- Where it works: under the power receptacle of a servo motor, in coolant spray, IP67.
- Below it is a hollow pedestal with a flat top, about 38.7 mm square. Its mouth is 30 mm square, less a boss in each corner for a screw.
- Above it is the receptacle's flange, 35 mm square, with a 25 mm barrel that passes down through the middle.
- Four M3 screws on a 27 mm square, centred on the barrel, pull the flange down to 0.8 mm above the pedestal.
- It must go on before the receptacle, and stay in place while the screws are started.
- 20,000 a year.

The flange overlaps the mouth by only 2.5 mm a side, so the rubber has to fill that whole land and can't be a narrow ring that might slip into the mouth. I make it a full square with a round hole for the barrel.

It is cut from 1 mm nitrile sheet on a steel-rule die. At a gap of 0.8 mm it is squeezed by a fifth. No metal stop sets that gap, so the screws have to be tightened evenly.

The hole is 26 mm, half a millimetre clear of the barrel all round. Between barrel and mouth the rubber spans free, which does no harm. Four 3.4 mm holes let the M3 screws through, and the screws then keep the gasket in place. The outside is 39 mm square with 1.5 mm corners, so it covers the pedestal's whole top.

The part in CadQuery (millimetres):

```python
"""Power gasket."""

import cadquery as cq

CLEAR = {2: 2.2, 3: 3.4, 4: 4.5, 5: 5.5, 6: 6.6}  # clearance holes
GASKET_T = 1
POWER_SHELL = dict(thread=28.6, flange=35, holes=27, barrel=25, pin=2.4, pin_h=19)  # 18-10P, 1 1/8-18
PEDESTAL_W = 39.6

shell = POWER_SHELL
width = PEDESTAL_W - 0.6

gasket = (
    cq.Workplane("XY")
    .box(width, width, GASKET_T, centered=(True, True, False))
    .edges("|Z")
    .fillet(1.5)
    .cut(cq.Workplane("XY").circle(shell["barrel"] / 2 + 0.5).extrude(GASKET_T))
    .cut(
        cq.Workplane("XY")
        .rarray(shell["holes"], shell["holes"], 2, 2)
        .circle(CLEAR[3] / 2)
        .extrude(GASKET_T)
    )
)

result = gasket
```
